Cables rise through the middle of a robot's turning base joint, and a fixed tube must keep the reducer's grease away from them. Heights are from the floor of its seat, a recess in the base 69 mm across and 4 mm deep. The reducer's still face covers the recess, leaving a 57 mm bore for the tube to pass. An O-ring of 64 mm bore and 2 mm cord has to seal against that face. Between 90 and 98 mm up, a 55 × 70 × 8 mm lip seal turns round the tube with the robot, at up to 210°/s. It comes down over the tube with the robot's turning part and the reducer, lip first and with the liner already in; the hole above it is 60 mm across. A plastic liner, 49.08 mm across where it grips, is pressed in from above, and its 54 mm collar rests on the tube's end at 104 mm. The tube also holds down a plastic bush, whose 63.6 mm rim lies in the recess's floor. Yearly need: 1,500.

One piece has to be a seal track, a liner housing and a static seal, so I turn it from thick-walled C45 tube in a single process.

The outside is 55 mm for the lip seal, which leaves 1 mm all round in the reducer's bore. At 210°/s, or 35 rpm, the lip runs at only π × 0.055 × 35/60 = 0.1 m/s, so the track can stay unhardened, but I polish out the turning marks. The tube's end is no lead-in for the seal: its 0.5 mm chamfer starts at 54 mm, where a 55 mm lip wants about 51 mm, and the lip could fold or be cut. So the seal must go on over a thin, tapered fitting sleeve that covers the liner's collar and the tube's end, and is then drawn off upward through the 60 mm hole. The sleeve may be at most 56 mm across, a wall of 0.5 mm, because the reducer's 57 mm bore passes over it first. The bore is 49 mm, which grips the liner by 0.08 mm and leaves a 3 mm wall.

The foot is a flange 2.5 mm thick with a 63.5 mm step 1.4 mm high on it. Together they stand 3.9 mm high in the 4 mm recess, so the reducer traps the tube without screws. The O-ring lies round the step and is squeezed from 2 to 1.5 mm. A 1.5 mm step would fill the recess and leave no play in height: a foot 0.05 mm too high would then hold the reducer off its seat on the base. I hold the foot's 3.9 mm to ±0.05 mm, and ask the base's designer for ±0.05 mm on the recess's 4 mm. The play is then 0 to 0.2 mm, so even the highest foot in the shallowest recess doesn't lift the reducer. The O-ring bears on the flange, so it keeps its squeeze and holds the tube down. The bore opens to 58 mm over its lowest 4 mm, which still covers the bush's rim by 2.8 mm all round.

The model, in CadQuery:

```python
"""J1 cable tube."""

import cadquery as cq

SLIP = 0.04
TUBE_SEAL = (55, 70, 8)
FACE_GLAND = 1.5
O_RINGS = {"Tube": 64}  # bores
TUBE_FLANGE = (69, 4)
FOOT_PLAY = 0.1  # under the reducer's face; the foot's height and the recess's depth are each held to 0.05 either way
BORE = 49
MOUTH = (58, 4)
EDGE = 0.5

# flange, O-ring land and barrel, with their square outside corners broken
tube = (
    cq.Workplane("XY")
    .circle((TUBE_FLANGE[0] - SLIP) / 2)
    .extrude(TUBE_FLANGE[1] - FACE_GLAND)
    .edges("%CIRCLE")
    .chamfer(EDGE)
    .faces(">Z")
    .workplane()
    .circle((O_RINGS["Tube"] - 0.5) / 2)
    .extrude(FACE_GLAND - FOOT_PLAY)
    .faces(">Z")
    .edges()
    .chamfer(EDGE)
    .faces(">Z")
    .workplane()
    .circle(TUBE_SEAL[0] / 2)
    .extrude(100 + FOOT_PLAY)
    .faces(">Z")
    .workplane()
    .hole(BORE)
    .faces(">Z")
    .edges()
    .chamfer(EDGE)
)

# tapered mouth at the foot of the bore
mouth = (
    cq.Workplane("XZ")
    .polyline([(0, 0), (MOUTH[0] / 2, 0), (BORE / 2, MOUTH[1]), (0, MOUTH[1])])
    .close()
    .revolve(360, (0, 0, 0), (0, 1, 0))
)

result = tube.cut(mouth)
```
